Two thin cables, 3.5 and 3 mm across, run side by side from a forearm into the hollow pivot of a robot's wrist, which turns 135° each way. They pass through a plastic tube of 21 mm bore that turns with the wrist. Something in that tube must grip them, so that the bending and twisting stay outside and never reach the motor further in. The cables already have their plugs on when they are threaded through, and a technician must be able to renew them with their motor. The tube lies inside the sealed arm; 400 arms are built a year.

With plugs already fitted, a closed ring could not be threaded on, so the grommet is slit and goes round the cables from the side. It is cut by water jet from 6 mm NBR sheet, which grips the jackets without cutting them; a 1 mm slit is too narrow for a die in rubber this thick.

The disc is 22 mm across for a 21 mm bore. Pushing it in takes about 3 mm off its circumference, which is more than the 1 mm slit, so the slit closes and the rubber presses on the cables. No clamp or screw is needed. It sits 14 mm down the tube, out of reach of the fingers, so a blunt hook slid in between rubber and tube draws it out again; the cables must not be used to pull it.

The window is 3.4 × 7.4 mm with rounded corners and takes the two cables side by side. Its narrow side is 0.1 mm under the thicker cable before the squeeze, and the squeeze tightens it further.

The part in FreeCAD (millimetres):

```python
"""J5 grommet."""

import FreeCAD as App
import Part
from FreeCAD import Vector

RUBBER_T, GROMMET_OVER, GROMMET_SLIT = 6, 0.5, 1  # grommets
LINER5_BORE = 21
J5_WINDOW = (3.4, 7.4, 1.6)


def rectangle(wide, high, r, thick):
    block = Part.makeBox(wide, high, thick, Vector(-wide / 2, -high / 2, 0))
    corners = [e for e in block.Edges if e.BoundBox.ZLength > thick / 2]
    return block.makeFillet(r, corners)


def grommet(seat, window):
    """Slit, to go round the harness; its seat squeezes it shut on the cables."""
    slit = Part.makeBox(seat, GROMMET_SLIT, RUBBER_T, Vector(0, -GROMMET_SLIT / 2, 0))
    disc = Part.makeCylinder(seat / 2 + GROMMET_OVER, RUBBER_T)
    return disc.cut(window).cut(slit)


def j5_grommet():
    return grommet(LINER5_BORE, rectangle(*J5_WINDOW, RUBBER_T))


result = j5_grommet()
Part.show(result)
```
